Beside each upper wheel of a magnet grinder, spring fingers and rollers hold the row of blanks down. One bracket, on the front of the rail bed, must carry either of them. Heights count from the lower of two M8 threads in the bed's vertical face; the other is 35 mm above, and the machined face runs from 25 below to 75 above. The finger's arm or the roller's stud meets the bracket in the plane of that face, 148 mm up: the arm with two M6 screws 24 mm apart, the stud with one M6 screw midway. A finger springs by 0.4 mm and pushes up with 48 N, 50 mm behind the face and 80 mm along the row. Other segments need 8 mm of height setting each way. Neighbouring brackets stand at a pitch of 50 mm, in coolant and sludge. Each machine has six, so 240 are made a year.

Three holes in a row let the same plate take either fitting: the outer two hold a finger's arm, the middle one a roller's stud. That makes one part of what could be two.

It is stainless 304, because coolant reaches it, laser-cut from 12 mm plate; the slot is milled and the holes are drilled. The slot is 9 mm wide and 60 long, so both M8 screws allow 8 mm of setting each way. A width of 40 mm leaves 10 mm to the next bracket.

Stiffness matters more than strength, since any give is lost from the finger's 0.4 mm. The load bends the plate with 48 N x 56 mm = 2.7 N m over the 113 mm above the upper screw. The finger's root then rises by about 0.015 mm. Half the thickness would give some seven times as much, 0.11 mm, and take over a quarter of the spring's travel.

The model, in CadQuery:

```python
"""Hold down bracket, upright as fitted.

The origin is the middle M6 hole, in the plane of the bed's face: 148 mm above the lower M8 thread at mid setting.
"""

import cadquery as cq

WORK_RO = 50
WORK_Z = 798  # centre of the blanks' outer and inner arcs, above the floor
CROWN = WORK_Z + WORK_RO
SIDE_SCREWS_Z = (725, 760)
HOLD_Z = CROWN + 25
HOLD_T = 12
FOOT_SCREW_X = 12
CLEAR = {4: 4.5, 5: 5.5, 6: 6.6, 8: 9, 10: 11, 12: 13.5, 16: 17.5}

low, high = (z - HOLD_Z for z in SIDE_SCREWS_Z)
bottom, top = low - 22, 12

plate = (
    cq.Workplane("XZ")
    .center(0, (bottom + top) / 2)
    .rect(40, top - bottom)
    .extrude(HOLD_T)
    .edges("|Y")
    .fillet(4)
)

slot = (
    cq.Workplane("XZ")
    .center(0, (low + high) / 2)
    .slot2D(high - low + 16 + CLEAR[8], CLEAR[8], 90)
    .extrude(HOLD_T)
)

holes = (
    cq.Workplane("XZ")
    .pushPoints([(x, 0) for x in (-FOOT_SCREW_X, 0, FOOT_SCREW_X)])
    .circle(CLEAR[6] / 2)
    .extrude(HOLD_T)
)

result = plate.cut(slot).cut(holes)
```
